- Carries the front bearing of a robot joint's motor shaft, and keeps gear grease out of the motor.
- Datum: the back of the gear's fixed ring (85 mm diameter, 16 holes for M4 on a 75 mm circle). z runs toward the motor.
- The housing's 85 mm bore ends in a shoulder at z = 4, with 16 M4 threads to match and a hole for a 4 mm pin on a 77 mm circle at 11.25°. Behind the shoulder, the bore is 68 mm.
- Bearing 25 × 37 × 7 at z = 6 to 13, pushed toward the gear by up to 415 N. Lip seal 25 × 32 × 4 on the shaft, ahead of it.
- Motor windings start at z = 12, from 49 to 63 mm diameter; the rotor at z = 15.
- Grease can creep along the 16 screws.
- 3,000 rpm; 500 a year.

The shaft has to run true to the gear, so the plate centres in the same 85 mm bore as the gear's ring, with 0.02 mm of play as drawn and 0.012 to 0.069 mm within H7/g6. Its rim is 4 mm thick and is clamped between ring and shoulder by the gear's own screws, so it needs none of its own. A pin hole reamed tight sets its angle.

Turning from 6061 bar suits it. Bearing seat and seal seat both open toward the motor, so one tool reaches both. The bearing's thrust lands on a step in front of it, and a 1 mm lip stops the seal.

A hub of 43 mm carries the bearing and passes inside the windings with 3 mm to spare a side.

Since grease reaches the rim and the screws, a seal on the plate's face inside them has only about 1 mm of shoulder to press on. A spigot 4.5 mm long therefore enters the 68 mm bore and carries an O-ring groove, 2 mm wide, which squeezes a 1.5 mm cord by 23 %.

The part in build123d (millimetres):

```python
"""Front plate medium. The brief's datum, z = 0, lies at z = 23 here; z runs toward the motor in both."""

import math
from collections import namedtuple
from dataclasses import dataclass
from build123d import *

SEAM = 0.5  # running gap between two links
FIT = 0.04  # play of a pilot or a bonded seat, off the shaft
GEAR_FIT = 0.02  # the same for the pilots that centre a reducer and its output bearing, finished to H7/g6
DOWEL_GRIP = 0.02  # a dowel's tight hole is reamed so much under
LEAD = 0.5  # lead-in chamfer
WALL = 5
PITCH = {3: 0.5, 4: 0.7, 5: 0.8, 6: 1, 8: 1.25}
CLEARANCE = {3: 3.4, 4: 4.5, 5: 5.5, 6: 6.6, 8: 9}
REAMING = 0.1  # left on the diameter for a reamer
SUNK_HEAD = 2.24  # ISO 10642 head, in screw diameters
Holes = namedtuple("Holes", "kind d pcd angles depth")
Nut = namedtuple("Nut", "bore d pitch height slot_w slot_h land", defaults=(None,))


def around(count, first=0):
    return tuple(first + 360 * k / count for k in range(count))


def polar(radius, angle):
    return radius * math.cos(math.radians(angle)), radius * math.sin(math.radians(angle))


def spots(holes):
    return [polar(holes.pcd / 2, angle) for angle in holes.angles]


def mate(holes, kind, depth):
    """The same circle of holes in the mating piece."""
    return holes._replace(kind=kind, depth=depth)


def tight(holes):
    """The hole that a dowel is pressed into."""
    return holes._replace(d=holes.d - DOWEL_GRIP)


PLATE_T = 4
WAVE_HUB, NOSE_L = 11, 3
SEAL_Z, FRONT_BEARING_Z = 24, 29
STACK_END = 61
WINDING_GAP = 0.5
PILOT_Z = 65
SEAT_END = 67
BRAKE_Z = 73
LOWER_PILLAR = 20
BOARD_T = 1.6
READER_Z = BRAKE_Z + LOWER_PILLAR
BEARING_D = 37
BEARING_W = 7
SEAL_D = 32
SEAL_W = 4
TUBE_SEAL_BACK = 3  # inside the shaft's nose, so that the lip runs on the tube's hard land, 4 or more from its bonded seat
ABUTMENT_D = 34
SHAFT_WAY_D = 27
HUB_D = 43
RACE_Z = 8
CLAMP_T = 10
CORD, GROOVE_W, GROOVE_H = 1.5, 2, 1.15  # the O-rings of the grease rooms, squeezed by 23 %
PILLAR_ANGLES, RIB_ANGLES = around(3, 60), around(4, 45)
MOTOR_ANGLE, TUBE_ANGLE, ENCODER_ANGLE, BRAKE_ANGLE = 150, 208, 244, 274  # the ways that their leads take
BOARD_BORE = 16
BOARD_RIM = 3
PLUG_INSET = 7
DOWEL_IN = 4.5
KEY_PIN_D, KEY_PIN_L, KEY_PIN_ANGLE = 2, 10, MOTOR_ANGLE + 180  # a spring pin, half in the housing and half in the stator's notch, turns the leads to their slot
CHANNEL_H = 5.5
Plug = namedtuple("Plug", "r angle width depth height entry pegs x", defaults=(0, (), 0))
LYING = (17.6, 7.4)
HARNESS_W, MOTOR_W, ENCODER_SIZE, BRAKE_SIZE = 15.6, 12.6, (13.2, 4.2, 7.3), (5.9, 4.5, 8)


@dataclass(frozen=True)
class Rear:
    """Motor shaft, brake, encoder reader and drive board; the three arm joints share one set of sizes, the wrist another."""
    name: str
    setback: float
    wave_end: float
    plate_z: float
    stack: float
    brake_d: float
    brake_pcd: float
    pillar_pcd: float
    upper_pillar: float
    board_d: float
    harness_plug: Plug
    neck_angle: float
    motor_plug: Plug

    wave_z = property(lambda s: s.wave_end - WAVE_HUB)
    nose_z = property(lambda s: s.wave_z - NOSE_L)
    tube_seal_z = property(lambda s: s.nose_z + TUBE_SEAL_BACK)
    slot_x = property(lambda s: s.brake_d / 2 - CHANNEL_H + 1)
    stack_z = property(lambda s: STACK_END - s.stack)
    board_z = property(lambda s: READER_Z + BOARD_T + s.upper_pillar)
    brake_holes = property(lambda s: Holes("tap", 3, s.brake_pcd, around(3, 90), BRAKE_Z - PILOT_Z))
    pillar_holes = property(lambda s: Holes("tap", 3, s.pillar_pcd, PILLAR_ANGLES, BRAKE_Z - PILOT_Z))
    neck_plug = property(lambda s: s.harness_plug._replace(angle=s.neck_angle, x=(s.board_d - BOARD_BORE) / 2 - BOARD_RIM))
    encoder_plug = property(lambda s: Plug(s.board_d / 2 - PLUG_INSET, ENCODER_ANGLE, *ENCODER_SIZE))
    brake_plug = property(lambda s: Plug(s.board_d / 2 - PLUG_INSET, BRAKE_ANGLE, *BRAKE_SIZE))
    plugs = property(lambda s: (s.harness_plug, s.neck_plug, s.motor_plug, s.encoder_plug, s.brake_plug))


ARM = Rear("arm", setback=14, wave_end=22, plate_z=23, stack=23, brake_d=66, brake_pcd=58, pillar_pcd=74, upper_pillar=8, board_d=82,
           harness_plug=Plug(26, TUBE_ANGLE, HARNESS_W, *LYING, -1, (-2.35, 2.35)), neck_angle=220, motor_plug=Plug(23.5, MOTOR_ANGLE, MOTOR_W, *LYING, 1, (0,)))


@dataclass(frozen=True)
class Size:
    """One size of joint."""
    name: str
    d: float
    length: float
    wall: float
    cap_h: float
    cap_holes: Holes
    rear_bore: float
    ring_d: float  # the reducer's ring that is screwed to the housing
    ring_w: float
    ring_holes: Holes
    dish: float  # how far the front plate's flange, and the gears with it, lie behind its hub
    brim_ring: float  # the O-ring between grease room and motor
    mesh_d: float
    spline_holes: Holes  # between the reducer and the output flange
    stator_d: float
    rotor_d: float
    overhang: float  # how far stator and magnets reach past the rotor's seat
    coils: int
    coil_bore: float  # inside and outside of the end turns
    coil_d: float
    lead_r: float  # where the motor's leads leave the winding
    lead_layers: int  # leads to a phase
    plate_pcd: float
    flange_d: float
    flange_z: float
    dowel: Holes
    rear: Rear

    plate_z = property(lambda s: s.rear.plate_z + s.dish)
    gear_end = property(lambda s: s.plate_z + s.rear.setback)
    shoulder_z = property(lambda s: s.gear_end + PLATE_T)
    floor_z = property(lambda s: s.shoulder_z + s.ring_holes.depth + UNDER_THREAD)
    stack = property(lambda s: s.rear.stack + s.overhang)
    motor_end = property(lambda s: STACK_END + s.overhang)
    stack_end = property(lambda s: s.motor_end + s.rear.setback)
    coil_room = property(lambda s: (s.coil_bore - 2 * WINDING_GAP, s.coil_d + 2 * WINDING_GAP))
    seat_end = property(lambda s: SEAT_END + s.rear.setback)
    lip_d = property(lambda s: s.stator_d - 4)
    plate_d = property(lambda s: s.rear_bore - 1)
    socket_depth = property(lambda s: -s.flange_z - SEAM)
    cap_top = property(lambda s: s.length + s.cap_h)
    plate_holes = property(lambda s: Holes("blind tap", 3, s.plate_pcd, RIB_ANGLES, 8))
    key_pin = property(lambda s: Holes("blind", KEY_PIN_D, s.stator_d + 0.2, (KEY_PIN_ANGLE,), KEY_PIN_L))


@dataclass(frozen=True)
class HatSize(Size):
    """With a hat-type unit: its flexspline and the outer ring of its bearing are held, and its circular spline turns."""
    hat_t: float  # the flexspline's brim
    spline_d: float
    o_ring: float

    ring_z = property(lambda s: s.gear_end - s.hat_t - s.ring_w)


@dataclass(frozen=True)
class CupSize(Size):
    """With a cup-type set, which is a size stronger in the same bore: its circular spline is held, and the output bearing lies round the turning cup."""
    cup_l: float  # from the boss to the circular spline's front
    boss_d: float
    boss_t: float
    boss_bore: float
    wave_w: float
    room_d: float  # what the cup needs to flex in
    race_d: float  # bore, outside and width of the output bearing
    race_seat_d: float
    race_w: float
    land_d: float  # bore and outside of the output's lip seal
    seal_d: float
    plate_spigot: float  # carries the front plate's O-ring into the stator's bore, where the shoulder has no land for it inside the screws

    ring_z = property(lambda s: s.gear_end - s.ring_w)
    boss_z = property(lambda s: s.ring_z - s.cup_l)
    clamp_z = property(lambda s: s.boss_z + s.boss_t + CLAMP_T)
    race_end = property(lambda s: RACE_Z + s.race_w)
    brim_groove_z = property(lambda s: s.plate_z + PLATE_T + (1 if s.plate_spigot else -GROOVE_H))
    outer_nut = property(lambda s: Nut(s.land_d + 2 * SEAM, s.race_seat_d + 2, 1, RACE_Z, 6, 1.5))
    inner_nut = property(lambda s: Nut(s.race_d, s.land_d + 4, 1, 3.5, 6, 1.2, s.land_d))
    plate_dowel = property(lambda s: Holes("blind ream", 4, s.ring_d - 8, (s.ring_holes.angles[1] / 2,), DOWEL_IN))


MEDIUM = CupSize("medium", d=108, length=127, wall=WALL, cap_h=11, cap_holes=Holes("blind tap", 3, 97, RIB_ANGLES, 9), rear_bore=88,
                 ring_d=85, ring_w=10, ring_holes=Holes("blind tap", 4, 75, around(16), 10), dish=0, brim_ring=65, mesh_d=63, spline_holes=Holes("tap", 6, 30, around(8), CLAMP_T),
                 cup_l=24, boss_d=40, boss_t=3, boss_bore=20, wave_w=9, room_d=68,  # size 25
                 race_d=80, race_seat_d=96, race_w=8, land_d=84, seal_d=91, plate_spigot=4.5,
                 stator_d=68, rotor_d=45, overhang=0, coils=12, coil_bore=49, coil_d=63,
                 lead_r=30.5, lead_layers=1, plate_pcd=78, flange_d=90, flange_z=-13, dowel=Holes("blind ream", 4, 82, (22.5,), DOWEL_IN), rear=ARM)
UNDER_THREAD = 4.5
HIGH = (Align.CENTER, Align.CENTER, Align.MAX)


def profile(corners, plane=Plane.XZ):
    """Half section of a round piece. A corner is (r, z), or (r, z, c) with a chamfer c or, if negative, a radius."""
    with BuildSketch(plane) as sketch:
        with BuildLine():
            Polyline(*[corner[:2] for corner in corners], close=True)
        make_face()
        for r, z, size in (corner for corner in corners if len(corner) == 3):
            vertex = sketch.vertices().sort_by_distance((r, z, 0))[0]
            chamfer(vertex, size) if size > 0 else fillet(vertex, -size)
    return sketch.sketch


def ring(bore, d, z0, z1, edge=0, plane=Plane.XZ):
    """Half section of a plain ring, with broken edges if edge is given."""
    corners = [(bore / 2, z0), (d / 2, z0), (d / 2, z1), (bore / 2, z1)]
    return profile([(*corner, edge) if edge and corner[0] else corner for corner in corners], plane)


def seats(holes, z=0, up=True):
    """A place at each hole, on a face that looks up or down."""
    return [Location((x, y, z), (0 if up else 180, 0, 0)) for x, y in spots(holes)]


def drill_at(places, kind, d, depth):
    """Holes of one kind in the part that is being built."""
    with Locations(*places):
        if kind == "sunk":
            CounterSinkHole(CLEARANCE[d] / 2, SUNK_HEAD * d / 2, depth, 90)
        else:
            Cylinder((CLEARANCE[d] if kind == "clear" else d) / 2, depth, align=HIGH, mode=Mode.SUBTRACT)
        if kind == "blind":
            with Locations((0, 0, -depth)):  # the point of the drill
                Cone(0, d / 2, 0.3 * d, align=HIGH, mode=Mode.SUBTRACT)
        if kind == "blind tap":
            Cylinder((d - PITCH[d]) / 2, depth + 2 * PITCH[d], align=HIGH, mode=Mode.SUBTRACT)
        if kind == "blind ream":
            pilot_r = round(d - REAMING, 1) / 2
            Cylinder(pilot_r, depth + 0.6, align=HIGH, mode=Mode.SUBTRACT)
            with Locations((0, 0, -depth - 0.6)):  # the point of the drill
                Cone(0, pilot_r, 0.6 * pilot_r, align=HIGH, mode=Mode.SUBTRACT)


def drill(holes, z=0, up=True, face=Plane.XY):
    drill_at([face.location * seat for seat in seats(holes, z, up)], holes.kind, holes.d, holes.depth)


def ring_groove(bore, z):
    revolve(ring(bore + CORD - GROOVE_W, bore + CORD + GROOVE_W, z, z + GROOVE_H), Axis.Z, mode=Mode.SUBTRACT)


def rim_groove(d, z):
    """For an O-ring that seals in a bore of d."""
    revolve(ring(d - 2 * GROOVE_H, d, z, z + GROOVE_W), Axis.Z, mode=Mode.SUBTRACT)


def front_plate_section(s):
    r, hub_r, front, back, end = (s.ring_d - GEAR_FIT) / 2, HUB_D / 2, s.rear.plate_z, s.plate_z + PLATE_T, FRONT_BEARING_Z + BEARING_W
    nose, spigot_r, rise = [(hub_r, front, LEAD), (hub_r, s.plate_z, -1)] if s.dish else [], s.stator_d / 2 - FIT, s.plate_spigot if isinstance(s, CupSize) else 0
    spigot = [(spigot_r, back), (spigot_r, back + rise, LEAD)] if rise else []
    return [(SHAFT_WAY_D / 2, front), *nose, (r, s.plate_z, 0.3), (r, back, LEAD), *spigot, (hub_r, back + rise, -1), (hub_r, end, LEAD),
            (BEARING_D / 2, end, LEAD), (BEARING_D / 2, FRONT_BEARING_Z), (ABUTMENT_D / 2, FRONT_BEARING_Z), (SEAL_D / 2, SEAL_Z + SEAL_W),
            (SEAL_D / 2, SEAL_Z), (SHAFT_WAY_D / 2, SEAL_Z)]


def front_plate_holes(s):
    return [mate(s.ring_holes, "clear", PLATE_T), *([tight(mate(s.plate_dowel, "ream", PLATE_T))] if isinstance(s, CupSize) else [])]


s = MEDIUM

with BuildPart() as part:
    revolve(profile(front_plate_section(s)), Axis.Z)
    if isinstance(s, HatSize):  # the hat's brim shuts the grease in
        ring_groove(s.brim_ring, s.plate_z)
    elif s.plate_spigot:  # a cup set's grease reaches the plate's rim and screws, so the O-ring lies between those and the stator
        rim_groove(s.stator_d, s.brim_groove_z)
    else:
        ring_groove(s.brim_ring, s.brim_groove_z)
    for holes in front_plate_holes(s):
        drill(holes, s.plate_z, up=False)

result = part.part
```
